- The roof of a quadcopter's body. It carries the battery and an action camera's mount, and keeps the side panels from lifting.
- Datum: frame centre, nose toward -y, z = 0 at the plate's underside.
- It rests on 5 mm posts with M3 threads at (±12.5, -28), (±12.5, 28) and (±12.5, 79), and on the camera cage, with M3 threads at (±14.5, -64.5).
- The panels' eyes surround the posts at y ±28; their walls end 16.5 to 17.3 mm from the middle.
- A strap goes round the plate at y -9 to 11, wound three turns or 3.2 mm thick when stowed. The panels' inner faces are at x ±19.1 there. A second strap may pass at y 32.5 to 53.5.
- The tail housing begins at y 84.3.
- Load: the battery presses down with 20 N at full thrust.
- It lies over live boards, outdoors.
- Quantity: 10,000 a year.

A plate over live boards is better as an insulator, and this load is small. I take phenolic laminate, 2 mm thick, at about half the weight of aluminium, and rout it from sheet.

The worst case is the whole 20 N between the posts at y -28 and 28. The moment is 20 x 56 / 8 = 140 N mm. Across the slots 19.6 mm of width is left, so the stress is about 11 MPa, roughly a tenth of what the laminate bears.

The outline follows its neighbours. It is 33.2 mm wide over the posts, to hold down the panels' eyes. It narrows to 30.6 mm under the first strap, so that three turns still clear the panels, and to 29.6 mm along most of the second. It ends 0.5 mm short of the tail housing.

Fourteen pointed slots in two rows, and a larger one between the front screws, save mass. Eight plain 3.2 mm holes take the screws.

CAD program (FreeCAD, mm):

```python
"""Top plate."""

import math
import FreeCAD as App
import Part
from FreeCAD import Vector

TOP_T = 2
M3_HOLE = 3.2
POST_X = 12.5
POST_Y = 28
TAIL_POST_Y = 79
INSIDE_R = 1.6
VENT_X, VENT_W = 5.3, 5.5
VENTS = [(-7.5, 8), (4, 7), (15, 7), (40.5, 7), (55.5, 15)]  # middle and length
REAR_VENT = (70.5, 9)
CAGE_IN = 11.5
CAGE_OUT = 17.5
CAGE_X = (CAGE_IN + CAGE_OUT) / 2
CAGE_TOP_Y = -64.5
PRONG_Y = -47.7
TAIL_X = 16.3
TAIL_STEP = 84.3


def outline(corners):
    """A face from corners (x, y), or (x, y, radius) where they are rounded."""
    points, turns = [Vector(corner[0], corner[1], 0) for corner in corners], []
    for k, corner in enumerate(corners):
        here, radius = points[k], corner[2] if len(corner) > 2 else 0
        back, ahead = (points[k - 1] - here).normalize(), (points[(k + 1) % len(points)] - here).normalize()
        half = back.getAngle(ahead) / 2
        leg, rise = radius / math.tan(half), radius / math.sin(half) - radius
        turns.append((here + back * leg, here + (back + ahead).normalize() * rise, here + ahead * leg) if radius else (here,))
    edges = []
    for turn, following in zip(turns, turns[1:] + turns[:1]):
        if len(turn) > 1:
            edges.append(Part.Arc(*turn).toShape())
        edges.append(Part.LineSegment(turn[-1], following[0]).toShape())
    return Part.Face(Part.Wire(edges))


def both_sides(half):
    """The corners of a right half, and their mirror image about Y."""
    return half + [(-x, *rest) for x, *rest in reversed(half) if x]


def pair(x, y):
    return [(x, y), (-x, y)]


def lozenge(x, y, width, length, radius=INSIDE_R):
    """The corners of a slot along Y with pointed ends."""
    w, l = width / 2, length / 2 + 0.2
    return [(x + dx, y + dy, radius) for dx, dy in ((0, -l), (w, w * 0.6 - l), (w, l - w * 0.6), (0, l), (-w, l - w * 0.6), (-w, w * 0.6 - l))]


POSTS = pair(POST_X, -POST_Y) + pair(POST_X, POST_Y)
TAIL_POSTS = pair(POST_X, TAIL_POST_Y)
MOUNT_HOLES = pair(CAGE_X, CAGE_TOP_Y) + POSTS[:2]

edge = [(8, -65, 6), (12, -68.3, 2), (18, -68.3, 3), (18, -60.5, 3), (13, -54, 4), (13, -38, 4), (16.6, -32, 3), (16.6, -24, 3),
        (15.3, -20, 4), (15.3, 20, 4), (16.6, 24, 3), (16.6, 32, 3), (14.8, 36, 4), (14.8, 51, 4), (TAIL_X, 54.5, 4), (TAIL_X, TAIL_STEP - 0.5, 3)]
up = Vector(0, 0, TOP_T)
plate = outline(both_sides(edge)).extrude(up)

cuts = []
for y, length in VENTS + [REAR_VENT, (-18, 7)]:
    for x, _ in pair(VENT_X, y):
        cuts.append(outline(lozenge(x, y, VENT_W, length)).extrude(up))
cuts.append(outline(lozenge(0, PRONG_Y, 12, 22)).extrude(up))
for x, y in MOUNT_HOLES + POSTS[2:] + TAIL_POSTS:
    cuts.append(Part.makeCylinder(M3_HOLE / 2, TOP_T, Vector(x, y, 0)))

result = plate.cut(cuts)
Part.show(result)
```
